Upper shell of a robot's ball-shaped head, 90 mm across. Datum: the head's centre, front toward −y, z up, in mm.

- Lower shell: meets this one at z 0. In front it leaves a round gap of radius 19.8 about z 6.5; behind, it rises in an arch of radius 9.9 about z −3.7. On both flanks a 1.5 high lip stands inside the seam.
- Camera ball: radius 42.3, tilting about x from 5 degrees down to 70 up. Its 14 lens ring must be clear up to 60 degrees; its lamps reach x ±14.4.
- Ball's trunnions: 11 across, in seats that are open upward, in cheeks 1.8 thick from x ±19.6, tops at z 12.
- Screws of 2 mm come from below at (±27, ±21), through ears with tops at z 12.
- A hand leans on the top with 100 N.
- 50,000 a year.

I mould the shell in ABS, 2 mm thick, which leaves 0.7 mm round the camera ball. The core draws straight down, with a lifter behind the middle of the front, where the wall curves in below z 0.

The camera looks through a slot 32.6 mm wide with a 45 degree bevel. Its inner edge is 29.5 mm wide, enough for the lamps, and ends 73.6 degrees up. The lens ring stays clear from level to about 64 degrees. Below level it does not: the slot's inner edge ends 10.1 degrees down, and with the camera 5 degrees down it hides the lowest 3.3 mm of the ring. The slot's foot must get a notch of radius 7.2 about the lens axis at 5 degrees down; this clears the ring by 0.2 mm and leaves 2.1 mm of apron below. Round the slot's foot the shell runs down as an apron that fills the lower shell's front gap with 0.1 mm of play.

Four bosses of 4.2 mm stand on the ears and take the screws from below, so none shows. With 100 N on the middle of the crown each carries about 25 N, or some 2 MPa.

The trunnion seats need a lid. A wall on each side of the ball comes down from the crown and ends 0.15 mm above the trunnion, so closing the head also locks the ball in. A rebate inside the rim fits over the lower shell's lip and lines up the seam.

CAD program (build123d, mm):

```python
"""Dome."""

import math
from build123d import *

X, Y, Z = Vector(1, 0, 0), Vector(0, 1, 0), Vector(0, 0, 1)
SIDES = (1, -1)
FAR = 70  # reaches past any piece
FINE_DRAFT = 0.6
PILOT = 1.6
BOSS = 4.2
GAP = 0.1  # at seams
LEAD_IN = 0.3
HEAD_R = 45
SHELL = 2
ROOM_R = HEAD_R - SHELL
SLOT_W, SLOT_LOW, SLOT_HIGH = 32.6, 10, 53.5  # width, and the elevations of its ends' centres
CHIN_R, CHIN_Z = 19.7, 6.5  # the dome's apron round the slot
CHIN_CORE = 13.2  # half width of the apron's hollow back
ARCH_R = 9.9  # the bowl's arch round the rear lens
LIP_H, LIP_FROM = 1.5, 22  # rebate between bowl and dome, at both sides
HEAD_SCREWS = [(sx * 27, sy * 21) for sx in SIDES for sy in SIDES]
YOKE_TOP = 12
TRUNNION_D = 11
CHEEK_X = 19.6
CHEEK_T = 1.8
REAR_Z = -3.7


def slope(degrees):
    return math.tan(math.radians(degrees))


def rod(at, way, d, length, draft=0):
    """A post or a hole, d across at `at`, that narrows along `way` by the draft (widens, if negative)."""
    plane = Plane(at, z_dir=way)
    return Solid.make_cone(d / 2, d / 2 - length * slope(draft), length, plane) if draft else Solid.make_cylinder(d / 2, length, plane)


def lead_in(at, way, d):
    """The chamfer at the mouth of a bore."""
    return rod(at, way, d + 2 * LEAD_IN, 2 * LEAD_IN, 45)


def pilot(at, way, depth):
    """The cored hole of a thread-forming screw."""
    return rod(at, way, PILOT + 0.05, depth, FINE_DRAFT).fuse(lead_in(at, way, PILOT - 0.1))


def slab(x0=-FAR, x1=FAR, y0=-FAR, y1=FAR, z0=-FAR, z1=FAR):
    (x0, x1), (y0, y1), (z0, z1) = sorted((x0, x1)), sorted((y0, y1)), sorted((z0, z1))
    return Solid.make_box(x1 - x0, y1 - y0, z1 - z0, Plane((x0, y0, z0)))


def globe(r, at=(0, 0, 0), pole=Z, seam=X):
    return Solid.make_sphere(r, Plane(at, x_dir=seam, z_dir=pole), angle1=-90, angle2=90)


def turned(profile, axis, degrees=360):
    """A solid of revolution from corners (radius, place along the axis), about X, Y or Z."""
    out = Y if axis == X else X
    face = Face(Wire.make_polygon([out * r + axis * h for r, h in profile]))
    return Solid.revolve(face, degrees, Axis((0, 0, 0), axis))


def tilted(shape, degrees):
    """The shape as it stands when the camera looks up by so many degrees."""
    return shape.rotate(Axis.X, -degrees)


def slot_cutter():
    """The camera slot, with its edge bevelled at 45 degrees to the slot's own axis."""
    half = SLOT_W / 2
    apex = math.sqrt(HEAD_R**2 - half**2) - half
    reach = HEAD_R + 3 - apex
    fan = lambda both: Face(Wire.make_polygon([(-6 * both, -apex - 6, 0), (6, -apex - 6, 0), (reach, -apex - reach, 0), (-reach * both, -apex - reach, 0)]))
    low = Solid.revolve(fan(False), 180, Axis.Y)
    middle = Solid.revolve(fan(True), SLOT_HIGH - SLOT_LOW, Axis((0, 0, 0), -X))
    return tilted(low, SLOT_LOW).fuse(tilted(middle, SLOT_LOW), tilted(low.mirror(Plane.XY), SLOT_HIGH))


def chin(gap=0):
    return rod((0, 0, CHIN_Z), -Y, 2 * (CHIN_R + gap), FAR)


def arch(gap=0):
    return rod((0, 0, REAR_Z), Y, 2 * (ARCH_R + gap), FAR)


def rim_lip(gap=0):
    """The inner half of the wall above the seam, on both sides of the head."""
    ring = turned([(ROOM_R - 5 * gap, -gap), (ROOM_R + SHELL / 2 - 0.05 + gap / 2, -gap), (ROOM_R + SHELL / 2 - 0.1 + gap / 2, LIP_H + gap), (ROOM_R + 0.03 - 5 * gap, LIP_H + gap)], Z)
    return ring - slab(x0=gap - LIP_FROM, x1=LIP_FROM - gap)


def chin_relief():
    """Behind the apron's two flanks the wall runs straight, so that the core draws."""
    return rod((0, 0, 0), -Z, 2 * ROOM_R, HEAD_R / 2, -FINE_DRAFT) - slab(x0=-CHIN_CORE, x1=CHIN_CORE)


with BuildPart() as dome:
    add(globe(HEAD_R))
    add(slab(z1=0) - chin(), mode=Mode.SUBTRACT)
    add(globe(ROOM_R), mode=Mode.SUBTRACT)
    add(chin_relief(), mode=Mode.SUBTRACT)
    add([slot_cutter(), arch(GAP)], mode=Mode.SUBTRACT)
    add(rim_lip(GAP), mode=Mode.SUBTRACT)
    within = globe(ROOM_R + SHELL / 2)
    for x, y in HEAD_SCREWS:
        add(rod((x, y, YOKE_TOP), Z, BOSS, 20, -FINE_DRAFT) & within)
        add(pilot((x, y, YOKE_TOP), Z, 13), mode=Mode.SUBTRACT)
    # a wall beside the ball on each side stands over the yoke's cheek, and its foot of T section caps the trunnion
    with BuildPart(mode=Mode.PRIVATE) as cap:
        x = CHEEK_X + CHEEK_T / 2 + 0.1
        with BuildSketch(Plane.XY.offset(ROOM_R)):
            with Locations((x, 0)):
                Rectangle(2, TRUNNION_D - 2.4)
                Rectangle(2.8, 2, align=(Align.MIN, Align.CENTER))
        extrude(amount=-(ROOM_R - TRUNNION_D / 2 + 1), taper=FINE_DRAFT)
        add(rod((0, 0, 0), X, TRUNNION_D + 0.3, FAR), mode=Mode.SUBTRACT)
        with BuildSketch(Plane.XY.offset(YOKE_TOP + GAP)):
            with Locations((x, 0)):
                Rectangle(1.2, ROOM_R, align=(Align.CENTER, Align.MAX))
        extrude(amount=ROOM_R - YOKE_TOP, taper=-FINE_DRAFT)
    add([cap.part & within, cap.part.mirror(Plane.YZ) & within])

result = dome.part
```
